- A busbar adapter's hook fits 10 mm bars. This part makes it fit 5 mm bars, and must come off by hand when it isn't wanted.
- Datum: the jaw's bearing face (y 0, rearward positive) and the bar's upper edge (z 0).
- Jaw: 11 mm wide and 2.5 mm thick, from z -8 to a free edge at z 2. Its face slopes back below z -2.5.
- Behind the jaw is a recess 7 mm wide, open to the rear at y 15.6. Below the jaw's tip there is room back to y 12.6. The hook ends at z -9.5, and the way below it is free.
- The 5 mm bar must lie with its rear face at y -5. It enters from below, while a contact pushes it rearward with up to 54 N.
- Sliding at each fitting; -25 to +55 °C; V0.
- Three per adapter: 90,000 a year.

The bar's thickness fixes the main size: a shim 5 mm thick in front of the jaw. Its lower end has a ramp of about 10 degrees, so the bar squeezes the contact gradually.

The shim wraps under the jaw's tip and continues as a prong up the recess. The prong is 1.3 mm thick and 6.2 mm wide. Its barb hooks 0.7 mm over the jaw's free upper edge, so a sliding bar can't drag the spacer down. Over about 10.7 mm of length, snapping on strains it by 1.5 x 1.3 x 0.7 / 10.7² = 1.2 %, which PA6 V0 takes easily.

A lever runs rearward from the prong's top to y 14.6, just inside the open recess. Pressed down, it lifts the barb, and the spacer pulls off downward.

The outline is constant across the width apart from the narrower prong. A two-plate mould parted in the middle therefore makes it without slides. Pockets from both sides core the thick shim.

The model, in build123d:

```python
"""Spacer. Clips over the jaw of a foot for 5 mm bars. For 10 mm bars its lever is pressed down, which lifts the barb.
y runs from the adapter's front, so the jaw's bearing face is at y 34.9 here; z 0 is the bar's upper edge."""

from build123d import *

CUT, SIDES = Mode.SUBTRACT, (-1, 1)
DRAFT, WALL, PLAY = 0.5, 2, 0.2
BACK = 24.5
BAR_T = 10
THIN_BAR_T = 5
FOOT_HALF = 5.5
FOOT_TOE = -9.5
FOOT_Y = 50.5
HEEL_Y = 47.5
BAR_PLAY = 0.4
JAW_T = 2.5
JAW_LAND = -2.5
JAW_TIP = -8
LEAD_IN = 1.5
JAW_CHAMFER = 0.4
BAR_Y = BACK + BAR_PLAY
JAW_Y = BAR_Y + BAR_T


def pull(sketch, way, mode=Mode.ADD, angle=DRAFT):
    """Extrudes a sketch by the vector way, with draft."""
    plane = Plane(sketch.faces()[0].center(), z_dir=way)
    with BuildPart() as prism:
        extrude(sketch, Vector(way).length, dir=plane.z_dir)
        if angle:
            draft(prism.faces().filter_by(plane, reverse=True), plane, angle)
    add(prism.part, mode=mode)


def profile(points, x0, x1, mode=Mode.ADD, angle=0):
    """An outline of (y, z) points, extruded from x0 to x1."""
    with BuildSketch(Plane.YZ.offset(x0)) as outline:
        Polygon(*points, align=None)
    pull(outline.sketch, (x1 - x0, 0, 0), mode, angle)


def lead_in(face, tip):
    """Corners (y, z) of a jaw's mouth: a shallow ramp squeezes the contact spring, and a chamfer finds the bar."""
    return [(face, JAW_LAND), (face + LEAD_IN - JAW_CHAMFER, tip + JAW_CHAMFER), (face + LEAD_IN, tip)]


face, under, prong, catch = JAW_Y - BAR_T + THIN_BAR_T, JAW_TIP - 0.25, JAW_Y + JAW_T + 0.1, WALL + 0.4
with BuildPart() as spacer:
    for side in SIDES:
        profile([(face, -0.4), *lead_in(face, FOOT_TOE), (HEEL_Y - PLAY, FOOT_TOE),
                 (HEEL_Y - PLAY, under), (JAW_Y, under), (JAW_Y, -0.4)], 0, side * (FOOT_HALF - 0.1), angle=DRAFT)
        profile([(prong, under - 0.5), (prong + 1.3, under - 0.5), (prong + 1.3, catch + 0.4), (FOOT_Y - 1, catch + 0.4), (FOOT_Y - 1, catch + 2),
                 (prong + 0.3, catch + 2), (prong - 0.8, catch + 0.4), (prong - 0.8, catch), (prong, catch)], 0, side * 3.1, angle=DRAFT)
        profile([(face + 1.7, -2), (face + 1.7, -6.5), (JAW_Y - 1.7, -6.5), (JAW_Y - 1.7, -2)], side * FOOT_HALF, side * 0.8, CUT, DRAFT)

result = spacer.part
```
